Between a robot's shoulder and elbow, one visible member carries the arm and hides a gearmotor and cables; ten are needed a year. Measured down from the shoulder's axis, a hub ends in a shoulder face at 22 mm and has a 5 mm cross hole, running fore and aft, at 38; the elbow is a cylinder of 86 mm diameter lying crosswise, its axis at 243 and 7.5 mm ahead of the arm's centre line. A plug above the elbow has two M3 threads at 193, facing 45° to either side of straight back, and carries the 37 mm motor, centred 8 mm behind the centre line; hub and plug will be made to fit this member. A visitor may tug the hand sideways with 100 N, 443 mm below the shoulder, or 200 mm out from the arm when the elbow is bent.

The motor sets the bore: its far side lies 8 + 18.5 = 26.5 mm from the centre line. A stock aluminium tube of 60 × 2 mm has a 28 mm inside radius, which leaves 1.5 mm there and room for cables on the other side.

Strength is no issue. The tug gives 42 N m at the hub, and 42,000/5,114 = 8 MPa in the tube. With the elbow bent, 20 N m of twist presses the cross pin against each wall with 345 N, or 34 MPa on 5 × 2 mm.

The tube is sawn, then its foot is milled to a hollow of 86.4 mm diameter that follows the elbow with a 0.2 mm gap. Since the elbow sits ahead of centre, the tube is longest at the back, about 200 mm. The two 3.4 mm screw holes are there too, with about 15 mm of wall below them, and out of sight from the front.

CAD program (CadQuery, mm):

```python
"""Spar. The slim pink part of the upper arm; its end is coped to the barrel."""

import math
import cadquery as cq

UPPER_L = 243
ELBOW_AHEAD = 7.5
SPAR_D = 60
BARREL_D = 86
CLEAR = {3: 3.4, 4: 4.5, 5: 5.5, 6: 6.6, 8: 9, 10: 11}
SPAR_WALL = 2
HUB_TOP = 22
HUB_PIN_Z = -38
MOUNT_Z = 36
SPAR_SCREWS = (135, -135)


def sin(a): return math.sin(math.radians(a))


def cos(a): return math.cos(math.radians(a))


def around(r, angle, z):
    """A point at an angle from straight ahead (-y), toward +x."""
    return cq.Vector(r * sin(angle), -r * cos(angle), z)


SPAR_SCREW_Z = MOUNT_Z + 14

spar = (
    cq.Workplane("XY", origin=(0, 0, -UPPER_L))
    .circle(SPAR_D / 2)
    .circle(SPAR_D / 2 - SPAR_WALL)
    .extrude(UPPER_L - HUB_TOP)
)

barrel = (
    cq.Workplane("YZ", origin=(0, -ELBOW_AHEAD, -UPPER_L))
    .circle((BARREL_D + 0.4) / 2)
    .extrude(40, both=True)
)
pin = cq.Workplane("XZ", origin=(0, 0, HUB_PIN_Z)).circle(5 / 2).extrude(40, both=True)
spar = spar.cut(barrel).cut(pin)

for a in SPAR_SCREWS:
    plane = cq.Plane(
        origin=(0, 0, SPAR_SCREW_Z - UPPER_L), xDir=(0, 0, 1), normal=around(1, a, 0)
    )
    spar = spar.cut(cq.Workplane(plane).circle(CLEAR[3] / 2).extrude(40))

result = spar
```
